- Stands a small twin-rod air cylinder on a base plate, beside a shuttle. The cylinder pulls a plate down onto the workpiece.
- Datum: on the base, under the cylinder's middle; x points to the shuttle.
- Cylinder: 17 (x) by 42 by 56 mm high, from z = 40 to 96. Two M3 screws pass through it toward +x at y = ±17, z = 68, and reach x = 15.
- Base: M4 threads at x = 0, y = ±20.
- Shuttle: its tooling runs past at x = 20. The plate comes down to z = 109 at the lowest.
- The workpiece pushes back with up to 70 N, upward, at x = 47.5.
- Dry workshop, 200 a year.

Only 11.5 mm lie between the cylinder and the passing tooling. The upright takes 8 of them and leaves a gap of 3.5. Its foot therefore points the other way, under the cylinder, where 32 mm of height leave room for the screws.

At 58 mm wide and 8 thick, the upright bends most in its foot, at the two screw holes: 70 x 47.5 / 523 mm³ = 6 MPa. The workpiece end rises by only about 0.04 mm.

The foot tips about its far edge at x = -7.5: 70 x 55 / 7.5 = 513 N for two M4 screws.

Milled in one piece from 6061, the corner has no joint that could slip. The M3 threads go right through the 8 mm and hold 6.5 mm of screw. The upright ends level with the cylinder's top, at 96 mm.

The model, in OpenSCAD:

```openscad
// Clamp upright. About the middle of the twin-rod cylinder, on the base.

$fn = 96;
eps = 0.01;

CLEAR_4 = 4.5;  // ISO 273, medium
FOOT_H = 25;
BASE_T = 6;
BASE_TOP = FOOT_H + BASE_T;
TWIN_Z = 71;
TWIN = [17, 42, 56];
TWIN_HOLE_YS = [-17, 17];
TWIN_HOLE_Z = 28;
UPRIGHT_T = 8;
UPRIGHT_W = 58;
UPRIGHT_SCREW_YS = [-20, 20];

face = TWIN[0] / 2;
high = TWIN_Z + TWIN[2] - BASE_TOP;

module upright() {
    difference() {
        rotate([90, 0, 0])
            linear_extrude(UPRIGHT_W, center = true)
                polygon([
                    [-7.5, 0],
                    [face + UPRIGHT_T, 0],
                    [face + UPRIGHT_T, high],
                    [face, high],
                    [face, UPRIGHT_T],
                    [-7.5, UPRIGHT_T]
                ]);

        for (y = UPRIGHT_SCREW_YS)
            translate([0, y, -eps])
                cylinder(d = CLEAR_4, h = UPRIGHT_T + 2 * eps);

        for (y = TWIN_HOLE_YS)
            translate([face - eps, y, TWIN_Z + TWIN_HOLE_Z - BASE_TOP])
                rotate([0, 90, 0])
                    cylinder(d = 3, h = UPRIGHT_T + 2 * eps);
    }
}

upright();
```
